- Soft face of one jaw in a three-jaw gripper. It holds warm round plastic parts, 25 mm across and up to 100 °C, without marking them.
- Seat: a flat metal plate 15 wide, 20 high and 3.5 thick. Datum is the middle of its inner face.
- The plate has four through holes of 3.4 on a rectangle 7 across by 9.4 along, widened to 5.2 for the outer 1.8 of their depth. Their inner edges have 0.3 chamfers.
- With the jaw upright, the seat is 16.6 from the gripper's axis. At least 14 must stay free between axis and pad.
- On a part the jaw leans in by 3.7°, so the lower end touches first, with up to 20 N.
- The part pulls along the jaw's height.
- The customer must be able to replace a worn one.
- 3,000 a year.

Heat and marking point to silicone, and moulding gives the face and the fastening in one piece.

The pad covers 14.6 by 19.8 mm of the plate. Its face is hollowed at R18, 3.5 mm thick at the edges and 1.95 in the middle. A 25 mm part rests on the middle, and the edges stand only 0.8 mm off it; a flat face would leave 2.4. Fourteen ribs, 0.25 mm high, run across the pull. As the jaw leans, the lowest ones meet the part first and give until the next ones bear.

Four studs hold the pad. Their 4.2 mm heads squeeze through the 3.4 mm holes and spring out in the recesses. Each neck is 1.5 mm long in 1.7 mm of hole, so it stays stretched and draws the pad flat. A 0.3 mm radius at the root fits the hole's chamfer.

Each stud is moulded with a 9 mm tail to pull it through. The rubber enters the mould by these tails, which are cut off after fitting, so no gate mark reaches the gripping face.

The model, in build123d:

```python
"""Pad. As fitted and trimmed; with pull tails, as it leaves the mould."""

from math import sqrt
from build123d import *

LEAD_IN = 0.3  # radius at the studs' roots, as large as the chamfer on the plate's holes
PLATE_T = 3.5
STUD_PITCH = (7, 9.4)  # across, along
STUD_HOLE_D = 3.4
RECESS_DEPTH = 1.8
PAD_W, PAD_H = 14.6, 19.8
PAD_T = 3.5  # at its edges
PAD_HOLLOW_R = 18
PAD_MID_T = PAD_T - PAD_HOLLOW_R + sqrt(PAD_HOLLOW_R**2 - (PAD_W / 2) ** 2)
RIB_COUNT, RIB_SPAN = 14, 19
RIB_R, RIB_H = 0.35, 0.25
STUD_NECK_L = PLATE_T - RECESS_DEPTH - 0.2  # shorter than its hole, so that it draws the pad tight
STUD_HEAD_D, STUD_TIP_D = 4.2, 2.9
STUD_HEAD_H = 2.3
STUD_RIM_H = 0.6
PULL_TAIL_L, PULL_TAIL_D = 9, 2.2  # moulded on each stud to draw it through its hole, then cut off at the tip
UP = (Align.CENTER, Align.CENTER, Align.MIN)
DOWN = (Align.CENTER, Align.CENTER, Align.MAX)
pull_tails = False

hollow_axis = Axis((0, 0, -PAD_MID_T - PAD_HOLLOW_R), (0, 1, 0))
with BuildPart() as pad:
    # Hollow face with its ribs, turned about the axis of the hollow
    with BuildSketch(Plane.YZ):
        with Locations((0, -PAD_MID_T)):
            Rectangle(PAD_H, PAD_T, align=(Align.CENTER, Align.MIN))
        with Locations((0, RIB_R - RIB_H - PAD_MID_T)):
            with GridLocations(RIB_SPAN / (RIB_COUNT - 1), 0, RIB_COUNT, 1):
                Circle(RIB_R)
    revolve(axis=hollow_axis)
    Box(PAD_W, 2 * PAD_H, 2 * PAD_T, align=DOWN, mode=Mode.INTERSECT)

    # Four studs, rounded at the root, whose heads spring out behind the jaw plate
    with GridLocations(*STUD_PITCH, 2, 2):
        Cylinder(STUD_HOLE_D / 2, STUD_NECK_L, align=UP)
        with Locations((0, 0, STUD_NECK_L)):
            Cylinder(STUD_HEAD_D / 2, STUD_RIM_H, align=UP)
        with Locations((0, 0, STUD_NECK_L + STUD_RIM_H)):
            Cone(STUD_HEAD_D / 2, STUD_TIP_D / 2, STUD_HEAD_H - STUD_RIM_H, align=UP)
        if pull_tails:
            with Locations((0, 0, STUD_NECK_L + STUD_HEAD_H)):
                Cone(STUD_TIP_D / 2, PULL_TAIL_D / 2, PULL_TAIL_L, align=UP)
    back = pad.faces().filter_by(Plane.XY).sort_by(SortBy.AREA)[-1]
    fillet(back.inner_wires().edges(), LEAD_IN)

result = pad.part
```
